Closes the drive pod of a hovering ball from below and props it on the cage. z = 0 is the barrel's lower rim.

- Barrel: 21.8 mm outside, 20.3 inside.
- Circuit board: 20 mm across, z -0.8 to 0, with round notches 3 mm across in its edge at 110°, 243° and 340°. Two 1.4 x 6 mm screws pass it at (-1, ±7.3) into legs that end at z 0.
- Through the floor: a 5.2 mm sensor tube at (1, -1); three receiver leads, 2.54 mm apart, at radius 7.6, 210°; cooling air, at least 45 mm².
- Through the side at 150°: a switch slider 2.9 mm wide, z -2.5 to -0.9, moving 1.5 mm.
- Cage: two sockets at (0, ±18.2), tops at z -17, undersides at z -21.3, holes 1.7 mm, with 2.7 mm recesses below. Nothing may pass z -21.8.
- In a 1 m fall the pod, about 17 g, bears on this piece.
- 200,000 a year.

Pod and cage could be joined by separate props, but two struts moulded with the floor save pieces and screws. They taper from 3.8 x 2.4 mm at the floor to 2.5 x 2.2 mm at the foot. I use PA6, since they take the fall. The mould parts through the floor and down the middle of each strut.

Inside, a rib runs from each strut to a boss under the board, so the load goes on through the board into the leg above instead of bending the 0.75 mm floor. The screw heads are sunk 1.3 mm.

Each foot ends in a 1.5 mm pin, which is staked under its socket to a head 2.5 mm across and 0.5 mm high. It stays within the recess, and ends at z -21.8. The pin is moulded plain, since a moulded head would neither leave the mould nor pass the 1.7 mm hole. Until it is staked it reaches down to z -23: the 1.7 mm below the socket's underside hold the 2.5 mm³ that the head takes.

Nine slots, 3.6 x 1.6 mm, give 9 x 5.2 = 47 mm² for the air. Three small tabs stand 1.4 mm above the rim and centre the barrel. A collar guides the sensor tube, and a window in the side leaves the slider its travel.

The part in CadQuery (millimetres):

```python
"""Pod floor, its pins drawn as moulded, before they are staked. Here z = 0 lies 35.5 mm above the barrel's lower rim."""

from math import hypot, radians, tan
import cadquery as cq

DRAFT = 0.7  # degrees, on hidden walls and posts
SLOPE = tan(radians(DRAFT))
PLAY = 0.2  # on the diameter of moulded running and slip fits
BALL_CLEAR = 1.6
STRUT_ANGLE, STRUT_ROOT, STRUT_END, STRUT_TOP, STRUT_FOOT = 112.5, (3.8, 2.4), (2.5, 2.2), (10.1, -38.2), (18.2, -51.5)
FOOT_D = 2.8
SOCKET_TOP = -52.5
SOCKET_BASE = -56.8
FOOT_PIN_D, FOOT_STAKE_L = 1.5, 1.7  # each foot's pin, and the length under its socket that is staked to a head
POD_TURN = 22.5
POD_D, POD_SEAM, POD_BOTTOM = 22.3, -35.5, -39.5
POD_WALL = 0.75
BARREL_TOP = -16.0
POD_FLOOR = POD_BOTTOM + POD_WALL
BARREL_TABS = (110, 243, 340)  # on the floor; they centre the barrel
VENTS, VENT_R, VENT_W = (-60, -36, -12, 12, 36, 60, 126, 150, 174), (5.2, 8.8), 1.6  # air leaves by slots in the floor
LEGS = [(-1.0, way * 7.3) for way in (1, -1)]
FLIGHT_BOARD_T = 0.8
FLIGHT_BOARD_Z = POD_SEAM - FLIGHT_BOARD_T
BOARD_BOSS_D, POD_SCREW_WELL = 4.4, (2.9, 1.3)  # under the board, and the counterbore in it
EMITTER_AT = (1.0, -1.0)
TUBE_D = 5.2
COLLAR_D = 6.8
COLLAR_H = 0.9
LED_PITCH = 2.54
RECEIVER_R = 7.6
RECEIVER_ANGLE = 210
POD_SWITCH_ANGLE = 150
SLIDER_W = 2.9
SLIDER_T = 1.6
POD_SWITCH_TRAVEL = 1.5


def post(d, z0, z1, at=(0, 0), slope=SLOPE):
    """A drafted round post, d across at z0 and slimmer toward z1."""
    height = abs(z1 - z0)
    cone = cq.Solid.makeCone(d / 2, d / 2 - height * slope, height, cq.Vector(*at, z0), cq.Vector(0, 0, z1 - z0))
    return cq.Workplane(obj=cone)


def rods(d, z0, z1, points):
    """Upright rods between z0 and z1, one at each point."""
    return cq.Workplane(origin=(0, 0, z0)).pushPoints(points).circle(d / 2).extrude(z1 - z0)


def slab(x, y, z):
    """A box between the limits x, y and z."""
    return cq.Workplane(origin=(x[0], y[0], z[0])).box(x[1] - x[0], y[1] - y[0], z[1] - z[0], centered=False)


def taper_block(x, y, z0, z1, slope=SLOPE):
    """A drafted block between the limits x and y at z0, slimmer toward z1."""
    length, width, d = x[1] - x[0], y[1] - y[0], (z1 - z0) * slope
    return (
        cq.Workplane(origin=(sum(x) / 2, sum(y) / 2, z0))
        .rect(length, width)
        .workplane(offset=z1 - z0)
        .rect(length - 2 * d, width - 2 * d)
        .loft(ruled=True)
    )


def turned(body, angle):
    """The body turned about the pod's axis."""
    return body.rotate((0, 0, 0), (0, 0, 1), angle)


POD_LOWER_D = POD_D - 2 * SLOPE * (BARREL_TOP - POD_SEAM)
POD_BORE = POD_LOWER_D - 2 * POD_WALL
SLIDER_TOP = FLIGHT_BOARD_Z - PLAY / 2
pin_end = SOCKET_BASE - FOOT_STAKE_L

(top_r, top_z), (foot_r, foot_z), wall_r = STRUT_TOP, STRUT_FOOT, POD_BORE / 2
along = cq.Plane(origin=(top_r, 0, top_z), xDir=(0, 1, 0), normal=(foot_r - top_r, 0, foot_z - top_z))
strut = (
    cq.Workplane(along)
    .ellipse(STRUT_ROOT[0] / 2, STRUT_ROOT[1] / 2, rotation_angle=90)
    .workplane(offset=hypot(foot_r - top_r, foot_z - top_z))
    .ellipse(STRUT_END[0] / 2, STRUT_END[1] / 2, rotation_angle=90)
    .loft()
    .union(cq.Workplane(origin=(foot_r, 0, foot_z)).sphere(FOOT_D / 2))
    .cut(slab((foot_r - FOOT_D, foot_r + FOOT_D), (-FOOT_D, FOOT_D), (SOCKET_TOP - FOOT_D, SOCKET_TOP)))
    .union(post(FOOT_PIN_D, SOCKET_TOP, pin_end, (foot_r, 0)))
)
strut_angles = [STRUT_ANGLE - POD_TURN + turn for turn in (0, 180)]

floor = post(POD_LOWER_D + 0.1, POD_BOTTOM, POD_SEAM).faces("<Z").edges().chamfer(0.3)
for angle in strut_angles:
    floor = floor.union(turned(strut, angle))
floor = floor.cut(post(POD_BORE, POD_SEAM, POD_FLOOR))

tab_root = taper_block((wall_r - 1.05, wall_r + 0.3), (-0.9, 0.9), POD_FLOOR, POD_SEAM)
tab_tip = taper_block((wall_r - 1.0, wall_r - PLAY / 2), (-0.85, 0.85), POD_SEAM, POD_SEAM + 1.4, 4 * SLOPE)
for angle in BARREL_TABS:
    floor = floor.union(turned(tab_root, angle)).union(turned(tab_tip, angle))

# Ribs lead each strut's load through the board's boss into the frame's leg
rib = taper_block((LEGS[0][1], wall_r + 0.3), (-0.6, 0.6), POD_FLOOR, FLIGHT_BOARD_Z - 0.3)
for angle in strut_angles:
    floor = floor.union(turned(rib, angle))
for leg in LEGS:
    floor = floor.union(post(BOARD_BOSS_D, POD_FLOOR, FLIGHT_BOARD_Z, leg, slope=0.2))
floor = (
    floor.cut(rods(POD_SCREW_WELL[0], POD_BOTTOM - 1, POD_BOTTOM + POD_SCREW_WELL[1], LEGS))
    .cut(rods(BALL_CLEAR, POD_BOTTOM, FLIGHT_BOARD_Z, LEGS))
    .union(rods(COLLAR_D, POD_BOTTOM, POD_BOTTOM - COLLAR_H, [EMITTER_AT]))
)

# Openings for the sensor tube, the receiver's leads and the air
openings = (
    cq.Workplane(origin=(0, 0, POD_FLOOR))
    .pushPoints([EMITTER_AT])
    .circle((TUBE_D + PLAY) / 2)
    .polarArray(RECEIVER_R, RECEIVER_ANGLE, 360, 1)
    .slot2D(2 * LED_PITCH + 1.0, 1.0, 90)
)
for angle in VENTS:
    openings = openings.polarArray(sum(VENT_R) / 2, angle, 360, 1).slot2D(VENT_R[1] - VENT_R[0], VENT_W)
floor = floor.cut(openings.extrude(-POD_WALL - COLLAR_H))

# Window for the switch's slider
half = (SLIDER_W + POD_SWITCH_TRAVEL) / 2 + PLAY
window = slab((wall_r - 1, wall_r + 2), (-half, half), (SLIDER_TOP - SLIDER_T - 0.15, POD_SEAM))
floor = floor.cut(turned(window, POD_SWITCH_ANGLE))

result = floor
```
